A kitchen scale weighs with an elastic bar whose free end sinks under load. This piece joins the platform's post to that end. Datum: the post's axis; x runs along the bar.

- Bar: 12 mm wide, top face 5.5 mm below the post's seat. It may be touched only from x 32 to 51; its two M3 screws come up at x 37.5 and 45.5.
- Post: 10.5 mm shoulder, 5.5 mm tail to be riveted.
- Platform hub: four notches, 3.2 mm wide, on the diagonals at 7 mm radius. Something 3 mm across must stand 5 mm high in each, to stop it turning.
- Four M3 stop screws, set once and then locked, at (0, ±19) and (12, ±16).
- The housing is 7.8 mm above the post's seat.
- Load: 6 N; at worst 50 N on the platform's edge, 70 mm off the post at the sides and 97 mm at the corners.

Yearly need: 50,000.

Stiffness and threads both ask for thick sheet. In 3 mm DC01 steel, an M3 thread is one diameter long, so the bar's screws and the stops need no nuts.

The plate must touch the bar only at its end. A seat embossed 2.5 mm down, with an 18 x 12 mm face from x 32.5 to 50.5, does that and leaves the rest of the plate clear above the bar. In plan it is a wedge, about 47 mm wide at the post, where the stops sit either side of the bar, and 24 mm at the tip.

The worst bending is at the seat's start, with the hand on the far edge: 50 x (70 + 32.5) = 5,100 Nmm on a section about 34 mm wide gives 100 MPa.

Pegs pushed up out of the sheet couldn't stand 5 mm, so four holes are reamed to 2.98 mm for bought 3 mm pins. The rest comes off a progressive die, with threads cut in a jig, then zinc plating.

The model, in FreeCAD:

```python
"""Bracket."""

import math
import FreeCAD as App
import Part
from FreeCAD import Vector

SEAT_X, SEAT_L, SEAT_W, SEAT_H, SEAT_R, SEAT_PITCH = 41.5, 18, 12, 2.5, 2, 8  # embossed down onto the top of the bar's free end
FREE_HOLES = [(SEAT_X + t * SEAT_PITCH / 2, 0) for t in (-1, 1)]
M3 = 3
DOWN_STOPS, UP_STOPS = ([(x, s * y) for s in (-1, 1)] for x, y in ((0, 19), (12, 16)))  # each way on both sides, so that they catch a twist too
ARM_TAIL, ARM_TIP, ARM_W, ARM_TIP_W, ARM_T, ARM_R = -11, 57, 52, 24, 3, 4
ARM_CORNERS = [(ARM_TAIL, -ARM_W / 2), (ARM_TIP, -ARM_TIP_W / 2), (ARM_TIP, ARM_TIP_W / 2), (ARM_TAIL, ARM_W / 2)]
TAIL_HOLE = 5.6
INDEX_R = 7
INDEX_D = 3
INDEX_HOLE = INDEX_D - 0.02
INDEX_PEGS = [(s * INDEX_R / math.sqrt(2), t * INDEX_R / math.sqrt(2)) for s in (-1, 1) for t in (-1, 1)]


def fillet_upright(shape, radius):
    """The shape with its vertical edges rounded."""
    edges = [e for e in shape.Edges if abs(e.tangentAt(e.FirstParameter).z) > 0.999]
    return shape.makeFillet(radius, edges)


def seat():
    """The form of an embossed seat, rising from z = 0, with a straight root below."""
    length, width = SEAT_L + 2 * SEAT_H, SEAT_W + 2 * SEAT_H
    block = Part.makeBox(length, width, 2 * SEAT_H, Vector(-length / 2, -width / 2, -SEAT_H))
    block = fillet_upright(block, SEAT_R + SEAT_H)
    return block.makeChamfer(SEAT_H, [e for e in block.Edges if e.CenterOfMass.z > SEAT_H - 0.001])


def holes(points, diameter):
    """Drills through the arm and its seat."""
    return [Part.makeCylinder(diameter / 2, ARM_T + SEAT_H + 2, Vector(x, y, -SEAT_H - 1)) for x, y in points]


seat_down = seat().rotated(Vector(0, 0, 0), Vector(1, 0, 0), 180).translated(Vector(SEAT_X, 0, 0))

outline = Part.makePolygon([Vector(x, y, 0) for x, y in ARM_CORNERS + ARM_CORNERS[:1]])
arm = fillet_upright(Part.Face(outline).extrude(Vector(0, 0, ARM_T)), ARM_R)

bracket = arm.fuse(seat_down).cut(seat_down.translated(Vector(0, 0, ARM_T)))
bracket = bracket.cut(
    holes([(0, 0)], TAIL_HOLE)
    + holes(INDEX_PEGS, INDEX_HOLE)
    + holes(FREE_HOLES + DOWN_STOPS + UP_STOPS, M3)
).removeSplitter()

result = bracket
Part.show(result)
```
